A small accumulator stores liquid while a fraction collector changes tubes: this piston runs 12.7 mm in a glass barrel of 12 mm bore, sealed by an O-ring of 9 x 1.5 mm. At home its face is pressed with up to 60 N on a flat end plate, in which two 2 mm ports open 4 mm from the axis, 110° apart, and liquid must still pass from one to the other. The drive rod's shoulder stands 11 mm behind that plate at home, with an M3 thread 6 mm long in front of it; the liquids are buffers, salt and caustic, and 500 pistons are made a year.

At home the piston would shut both ports. A ring groove in its face, 1.2 mm wide and 1 mm deep on the ports' 4 mm radius, joins them whichever way the piston is turned, so nothing has to be aligned. The rest of the face lies flat on the plate and traps little liquid.

PPSU stands up to salt and caustic, and it turns cleanly. The body is 11.9 mm across, so the O-ring and not the plastic does the sealing. Its groove is 2 mm wide with a 9.5 mm floor; that leaves 1.25 mm for the 1.5 mm cord, a squeeze of 17 %.

The piston is 11 mm long, to reach the rod's shoulder. An M3 thread 7 mm deep takes the rod from behind, and its drilled point stops 1.7 mm short of the face.

The part in CadQuery (millimetres):

```python
"""Syringe piston, at home. z runs along its axis toward the end plate, whose face lies at z = -11; the rod's shoulder lies at z = -22."""

import math
import cadquery as cq

PITCH = 0.5  # ISO metric coarse, M3
TAP_DRILL = 2.5

SYRINGE_BORE = 12
PORT_TRACK = 4
GROOVE_WIDE, GROOVE_DEEP = 1.2, 1

shoulder, face = -22, -11
size, thread = 3, 7

# Turned piece, with a lead-in chamfer on each standing edge
piston = (
    cq.Workplane("XY", origin=(0, 0, shoulder))
    .circle((SYRINGE_BORE - 0.1) / 2)
    .extrude(face - shoulder)
    .faces("|Z")
    .edges()
    .chamfer(0.3)
)

groove = (
    cq.Workplane("XY", origin=(0, 0, -16))
    .circle(SYRINGE_BORE / 2 + 1)
    .circle(9.5 / 2)
    .extrude(2)
)
piston = piston.cut(groove)

# A tapped hole, drilled three pitches deeper than its thread.
r = TAP_DRILL / 2
depth = thread + 3 * PITCH
hole = (
    cq.Workplane("XZ", origin=(0, 0, shoulder))
    .polyline([
        (0, 0),
        (size / 2, 0),
        (size / 2, thread),
        (r, thread),
        (r, depth),
        (0, depth + r / math.tan(math.radians(59))),
    ])
    .close()
    .revolve(360, (0, 0, 0), (0, 1, 0))
)
piston = piston.cut(hole)

port_groove = (
    cq.Workplane("XY", origin=(0, 0, face))
    .circle(PORT_TRACK + GROOVE_WIDE / 2)
    .circle(PORT_TRACK - GROOVE_WIDE / 2)
    .extrude(-GROOVE_DEEP)
)
piston = piston.cut(port_groove)

result = piston
```
